This part joins a track sprocket to its drive shaft, and lets the sprocket run free when the vehicle is towed.

Distances run outward from the outer bearing's inner ring, which the part must clamp.
- Shaft: 35 mm, ending at 69 mm, with a 10 × 8 × 56 key from 4 to 60 mm and an M12 end bolt with a 48 mm washer.
- A 50 mm lip seal runs from 6 to 14 mm. The bearing housing ends at 15 mm.
- Sprocket: 20 mm thick, bore 70.2 mm, inner face at 31 mm, four M10 × 30 hexagon screws on a 100 mm circle.
- With those screws out, the sprocket must turn freely and stay in place.
- A 140 mm cap with a 52 mm press spigot, 10 mm deep, closes the end. The screws must come out behind it. Track edge: 131 mm.
- Peak load 420 N m and 12 kN radial; mud.
- 600 a year.

All functions share one axis, so the hub is turned from C45, which can be hardened locally. The 50 mm seal land should be induction-hardened to 55 HRC and ground, because grit under a lip wears soft steel. The keyway's corners leave only 3.6 mm of wall under this land, so the hard case must be 1 to 1.5 mm deep: a deeper one could harden the wall through and crack it.

A 120 mm flange from 17 to 31 mm clears the housing by 2 mm and is tapped for the screws. The sprocket sits on a 69.95 mm nose. A circlip groove 0.4 mm beyond its outer face keeps it there while it turns free.

The bore ends in a 52 mm pocket at 71 mm, 2 mm past the shaft, so the washer clamps hub and bearing. The same pocket takes the cap. Total length is 98 mm: 47 mm remain behind the cap, and a screw with its head needs about 36.

The keyway is broached right through. At peak, 420 / 0.0175 = 24 kN on about 46 × 3 mm gives 175 MPa, acceptable for C45.

The model, in OpenSCAD:

```openscad
// Sprocket hub. z runs outward from the vehicle's middle; the brief's zero, the bearing's inner ring, is at z = 294.

$fn = 192;
eps = 0.01;

TRACK_X = 335;
SPROCKET_T = 20;
SHAFT_BEARING_X = [222, 294];  // the cones' backs
SEAL = [50, 72, 8];
SHAFT_D = 35;
KEY = [10, 8, 56];
KEYWAY_TO = 20.8;
HUB_X = [SHAFT_BEARING_X[1], 392];
HUB_FLANGE = [120, 14];
HUB_D = 69.95;
HUB_POCKET = [52, 365];
HUB_PCD = 100;
HUB_CLIP = [67, 2.5, 2.65];  // DIN 471 groove
SPROCKET_FLOAT = 0.4;  // For towing, a spanner takes the four screws out from behind the cap, and the sprocket runs free of the brake on its greased hub

SPROCKET_X = TRACK_X - SPROCKET_T / 2;
HUB_GROOVE = SPROCKET_X + SPROCKET_T + SPROCKET_FLOAT;

// The hub's half section, as [radius, z]
module hub_profile() {
    polygon([
        // neck
        [22.5, HUB_X[0]],
        [SEAL[0] / 2, HUB_X[0] + 4],
        [SEAL[0] / 2, SPROCKET_X - HUB_FLANGE[1]],
        [HUB_FLANGE[0] / 2, SPROCKET_X - HUB_FLANGE[1]],
        // nose
        [HUB_FLANGE[0] / 2, SPROCKET_X],
        [HUB_D / 2, SPROCKET_X],
        [HUB_D / 2, HUB_X[1] - 1],
        [HUB_D / 2 - 1, HUB_X[1]],
        // mouth
        [HUB_POCKET[0] / 2 + 0.8, HUB_X[1]],
        [HUB_POCKET[0] / 2, HUB_X[1] - 0.8],
        [HUB_POCKET[0] / 2, HUB_POCKET[1]],
        // bore
        [SHAFT_D / 2 + 0.01, HUB_POCKET[1]],
        [SHAFT_D / 2 + 0.01, HUB_X[0] + 0.8],
        [SHAFT_D / 2 + 0.8, HUB_X[0]]
    ]);
}

module keyway() {
    translate([0, -KEY[0] / 2, HUB_X[0] - eps])
        cube([KEYWAY_TO, KEY[0], HUB_X[1] - HUB_X[0] + 2 * eps]);
}

module clip_groove() {
    translate([0, 0, HUB_GROOVE])
        difference() {
            cylinder(d = HUB_FLANGE[0], h = HUB_CLIP[2]);
            translate([0, 0, -eps])
                cylinder(d = HUB_CLIP[0], h = HUB_CLIP[2] + 2 * eps);
        }
}

module screw_holes() {
    for (a = [45 : 90 : 315])
        rotate([0, 0, a])
            translate([HUB_PCD / 2, 0, HUB_X[0]])
                cylinder(d = 10, h = SPROCKET_X - HUB_X[0] + eps);
}

difference() {
    rotate_extrude() hub_profile();
    keyway();
    clip_groove();
    screw_holes();
}
```
